Eight of these tie a motor's stator together: 138 sheets of 0.5 mm between two 4 mm steel end plates, 77 mm in all. Each passes through 11.2 mm holes in sheets and plates and is welded to both plates, whose outer faces are then ground flat up to a centring collar, 3.5 mm high, that passes 1 mm from each bar. At four of the eight places an M6 bolt enters from each end, 12 mm deep at the front and 13.4 mm at the rear, to hold the motor's end brackets. The bolts are tightened to about 9 kN, and shaft loads add up to 2.1 kN. That makes 32,000 a year.

Bright S235 bar of 7/16 inch, 11.112 mm, slides into the 11.2 mm holes as it comes, so the outside needs no machining. It is sawn and faced to 77 mm, and mild steel welds readily to the plates. A 1.5 mm chamfer at each end makes room for a weld that can be ground flush. It leaves only (8.1 - 6)/2 = 1.1 mm of steel round the mouth of the thread, which the weld's heat will distort. An M6 tap must therefore be run through the threads that take bolts, after the grinding.

Each end has an M6 thread 17 mm deep, beyond the reach of either bolt. The drilled holes leave 34 mm of solid bar between them. Round the thread the section is π/4 x (11.1² - 6²) = 69 mm², so 9 + 2.1 kN pulls it with about 160 MPa at most, below the steel's 235 MPa. The welds need a pull test.

Only four bars take bolts, but all eight are tapped. One piece then fits every corner and either way round.

The part in CadQuery (millimetres):

```python
"""Stator bar."""

import math
import cadquery as cq

SHEET = 0.5
LAYERS = 138
IRON_L = LAYERS * SHEET
PLATE_T = 4
STACK_L = IRON_L + 2 * PLATE_T
BAR_D = 11.112  # 7/16 inch bright bar
BAR_CHAMFER = 1.5
BAR_TAP_DEPTH = 17
PITCH = {3: 0.5, 4: 0.7, 5: 0.8, 6: 1}


def slope(angle):
    return math.tan(math.radians(angle))


def tap_drill(size):
    return round(size - PITCH[size], 1)


def drill_depth(size, thread):
    """Full-diameter depth of the drilled hole under a blind thread."""
    return thread + 3 * PITCH[size]


def turned(points):
    """Body turned about Z from the (radius, z) points of its half section."""
    return cq.Workplane("XZ").polyline(points).close().revolve(360, (0, 0), (0, 1))


def tapped_hole(size, thread):
    """A blind tapped hole that runs from z = 0 toward +z."""
    core, depth = tap_drill(size) / 2, drill_depth(size, thread)
    return turned([(0, 0), (size / 2, 0), (size / 2, thread), (core, thread), (core, depth), (0, depth + core / slope(59))])


hole = tapped_hole(6, BAR_TAP_DEPTH)

bar = (
    cq.Workplane("XY")
    .circle(BAR_D / 2)
    .extrude(STACK_L)
    .edges("%CIRCLE")
    .chamfer(BAR_CHAMFER)  # weld preparation
    .cut(hole)
    .cut(hole.rotate((0, 0, 0), (1, 0, 0), 180).translate((0, 0, STACK_L)))
)

result = bar
```
